When the drawer of our heat sealer is out, its mouth would leave a way to the hot plate. This part rides at the rear of the drawer and closes that way. Datum: midplane, the centre line of the drawer's two rear posts (y to the rear) and the tray's top face.

The posts are 6 × 16 mm, with outer faces at x = ±73.5 and tops at z = 33. Each has a slot at y = 0 that passes an M3 screw at z = 16. The plate carrier between them is 5 mm high and ends at y = 9.

With the drawer out, a fixed baffle hangs above, from y = 6 to 9, with its lower edge at z = 52. The part must lap under it without touching. The frame's walls are at x = ±79.5, and the hot plate passes over at z = 61.

A hand may push on it with 20 N. It needs an earth connection for an M4 lug. Build rate: 1,500 a year.

A wall that travels with the drawer needs no hinge or drive of its own. It stands at y = 10 to 11.5, just behind the carrier, and starts 0.5 mm above the tray. At the top a 10 mm lip bends forward under the baffle and ends 4.5 mm in front of it. The gap of 2 mm above the lip is too narrow for a finger.

A 20 N push in the middle of the 150 mm width bends the wall with 20 × 150 / 4 = 750 N mm. Its 46.5 mm of height in 1.5 mm steel sees 750 / (46.5 × 1.5² / 6) = 43 MPa, before the lip helps. DC01 is strong enough, laser-cut, bent and powder-coated black.

Side flanges reach 19 mm forward along the posts' outer faces and start 1 mm above the carrier. Clinch nuts in them take the M3 screws from inside, since 1.5 mm is thin for a thread. They leave 3 mm to the frame's walls. A pressed M4 stud takes the earth lug. Powder coat would insulate the lug, so a land 12 mm across round the stud, on the wall's rear face, and the stud's thread are masked and stay bare.

The model, in FreeCAD:

```python
"""Guard. The brief's datum lies at y = -41, z = 105 here."""

import math

import FreeCAD as App
import Part
from FreeCAD import Vector

CHEEK_T = 1.5
BAFFLE_Z = (157, 222)
TRAY_Z = 105
CARRIER_T = 5
CARRIER_Z = TRAY_Z + CARRIER_T
UPRIGHT = (6, 16, 28)
UPRIGHT_X = 70.5
GUARD_POST_Y = -41
GUARD_SCREW_Z = 121
GUARD_HALF, GUARD_Y, GUARD_TOP = UPRIGHT_X + UPRIGHT[0] / 2 + CHEEK_T, -29.5, BAFFLE_Z[0] - 2
GUARD_STUD = Vector(-20, GUARD_Y, 114)
BACK = Vector(0, 1, 0)
FRONT = Vector(0, -1, 0)
UP = Vector(0, 0, 1)


def hole(point, axis, d, depth):
    """Hole into a face that looks along axis."""
    return Part.makeCylinder(d / 2, depth, point, axis * -1)


def flange(corner, out, up, width, height, t, r=None):
    """A square bend and its leg; corner is the middle of the outside corner line."""
    r = r or t
    normal = out.cross(up)
    start = corner - normal * (width / 2)

    def at(x, y):
        return start + out * x + up * y

    def bend(radius):
        """Quarter circle from the plate to the leg."""
        k = radius * math.sqrt(0.5)
        return Part.Arc(
            at(-r - t, r + t - radius),
            at(-r - t + k, r + t - k),
            at(-r - t + radius, r + t),
        ).toShape()

    leg = Part.makePolygon([at(0, r + t), at(0, height), at(-t, height), at(-t, r + t)])
    end = Part.makeLine(at(-r - t, t), at(-r - t, 0))
    profile = Part.Wire([bend(r + t), *leg.Edges, bend(r), end])
    return Part.Face(profile).extrude(normal * width)


t, half, low, top = CHEEK_T, GUARD_HALF, CARRIER_Z + 1, GUARD_TOP - 2 * CHEEK_T
plate = Part.makeBox(
    2 * half - 4 * t, t, top - TRAY_Z - 0.5, Vector(2 * t - half, GUARD_Y - t, TRAY_Z + 0.5)
)
flanges = [flange(Vector(0, GUARD_Y, GUARD_TOP), UP, FRONT, 2 * half - 4 * t, 10, t)]  # laps under the baffle
holes = [hole(GUARD_STUD, BACK, 4, t)]
for s in (1, -1):
    side = Vector(s, 0, 0)
    flanges.append(flange(Vector(s * half, GUARD_Y, (low + top) / 2), side, FRONT, top - low, 19, t))
    holes.append(hole(Vector(s * half, GUARD_POST_Y, GUARD_SCREW_Z), side, 4.2, t))

guard = plate.multiFuse(flanges).removeSplitter()
result = guard.cut(holes)
Part.show(result)
```
